By turning this part, the user sets the spacing of a drilling head's outer spindle. Heights are from the housing's face, up toward the bit.

It turns in a 100 mm bore, about a 14.94 mm post that ends at +7. An M10 screw in the post, through a 23.8 x 4 mm washer, must lock it with 12 kN against 30 N m. A 16 mm spindle stands 64 mm from the post's axis and must stay clear.

Its own spindle is 32 mm off the post's axis, in two bearings 12 x 28 x 8 with 11 mm spacers between, from -24 to +3. They go in from above, with a DIN 472 circlip and a 16 x 28 x 7 seal over them. Below, a 16 mm spacer passes through to a 34 mm pinion at -28.

Round the post, an idler ends at -28 under a 1 mm washer and needs 0.4 mm of float. Thrust is 400 N. The housing has a pitch scale round the part. 600 a year, handled daily.

Friction has to hold 30 N m, so the clamping face should be as wide as the neighbouring spindle allows. A 108 mm flange passes it with 2 mm to spare and presses on the housing at about 52 mm radius: 12 kN × 0.1 × 0.052 m = 62 N m.

The washer's seat is at +8, 1 mm above the post, so the screw pulls on the carrier and not on the post's end. The pilot is 99.9 mm across and ends at -26.6, which leaves the idler its float.

A rib 36 mm wide rises to +12. It is the grip for turning, and it gives depth for circlip and seal with 4 mm of wall beside the 28 mm seat. Below the bearings a 2.6 mm lip with a 24 mm hole takes the thrust.

I turn it from C45, mill the rib, bore the off-centre seat and nickel plate it against rust from hands. Of the two index lines on the flange's rim, the one 90° clockwise of the spindle reads the scale.

The model, in CadQuery:

```python
"""Carrier."""

import cadquery as cq


class Ring:
    def __init__(self, bore, d, width):
        self.bore, self.d, self.width = bore, d, width


class Clip:
    def __init__(self, groove_d, groove_w, edge_d):
        self.groove_d, self.groove_w, self.edge_d = groove_d, groove_w, edge_d


LEAST_PITCH, WIDEST_PITCH = 32, 96
THROW = (WIDEST_PITCH - LEAST_PITCH) / 2  # carrier axis to outer spindle
LOOSE = 0.2
EASY = 0.1
EDGE = 0.5
ROOT_R = 0.5  # inside corners of ribs, reliefs and keyways
SPINDLE_BEARING = Ring(12, 28, 8)
IDLER_NEEDLES = Ring(15, 21, 12)
FRONT_WASHER = Ring(15, 28, 1)  # AS1528
CARRIER_CLIP = Clip(29.4, 1.3, 24)
TICK_R, TICK_DEEP = 0.75, 0.2  # round-bottomed, and wider than a marked line
PILOT_D = 100
FLOOR = 57
IDLER_L = 28
END_FLOAT = 0.4  # a tight lock screw takes up 0.1 of it
REAR_WASHER = Ring(IDLER_NEEDLES.bore + LOOSE, 35, 1)  # slides on the post with the idler, and keeps its wheel on
CARRIER_D, FLANGE_T, RIB_W, RIB_TOP, RIB_EDGE, RIB_END_BEVEL = 108, 4, 36, 12, 1, 2.5
WASHER_D = 24
WASHER_T = 4
PILOT_L = FLOOR - REAR_WASHER.width - IDLER_L - END_FLOAT - FRONT_WASHER.width
SHOULDER_Z, LIP_D = 3, 24
SPACER_L = 11  # of the spacers between the inner and between the outer rings, which are ground as a pair
REAR_BEARING_Z = SHOULDER_Z - SPACER_L - 2 * SPINDLE_BEARING.width
POST_D = IDLER_NEEDLES.bore


def turned(*outline):
    """Revolves an outline of (diameter, z) about the z axis."""
    return (
        cq.Workplane("XZ")
        .polyline([(d / 2, z) for d, z in outline])
        .close()
        .revolve(360, (0, 0, 0), (0, 1, 0))
    )


pilot_d = PILOT_D - EASY
section = (
    cq.Workplane("YZ", origin=(-CARRIER_D, 0, 0))
    .polyline([
        (-CARRIER_D, FLANGE_T - CARRIER_D),
        (CARRIER_D, FLANGE_T - CARRIER_D),
        (CARRIER_D, FLANGE_T),
        (RIB_W / 2, FLANGE_T),
        (RIB_W / 2, RIB_TOP - RIB_EDGE),
        (RIB_W / 2 - RIB_EDGE, RIB_TOP),
        (-RIB_W / 2 + RIB_EDGE, RIB_TOP),
        (-RIB_W / 2, RIB_TOP - RIB_EDGE),
        (-RIB_W / 2, FLANGE_T),
        (-CARRIER_D, FLANGE_T),
    ])
    .close()
    .extrude(2 * CARRIER_D)
    .edges("|X")
    .edges(cq.selectors.BoxSelector((-1, -RIB_W, FLANGE_T - 1), (1, RIB_W, FLANGE_T + 1)))
    .fillet(ROOT_R)
)
carrier = (
    turned((0, RIB_TOP), (CARRIER_D - 2 * RIB_END_BEVEL, RIB_TOP), (CARRIER_D, RIB_TOP - RIB_EDGE), (CARRIER_D, 0),
           (pilot_d, 0), (pilot_d, -PILOT_L), (0, -PILOT_L))
    .intersect(section)
    .faces(">Z").workplane(origin=(0, 0, 0))
    .pushPoints([(0, 0)])
    .cboreHole(POST_D, WASHER_D, WASHER_T)
    .faces("<Z").edges().chamfer(EDGE)  # pilot and post bore, before the spindle bore opens
    .faces(">Z").workplane(origin=(0, 0, 0))
    .pushPoints([(THROW, 0)])
    .cboreHole(LIP_D, SPINDLE_BEARING.d, RIB_TOP - REAR_BEARING_Z)
)
clip_groove = (
    cq.Workplane("XY", origin=(THROW, 0, SHOULDER_Z))
    .circle(CARRIER_CLIP.groove_d / 2)
    .extrude(CARRIER_CLIP.groove_w)
)
ticks = (  # index lines; that at -y reads the pitch
    cq.Workplane("XY")
    .polarArray(CARRIER_D / 2 + TICK_R - TICK_DEEP, 90, 360, 2)
    .circle(TICK_R)
    .extrude(FLANGE_T)
)

result = carrier.cut(clip_groove).cut(ticks)
```
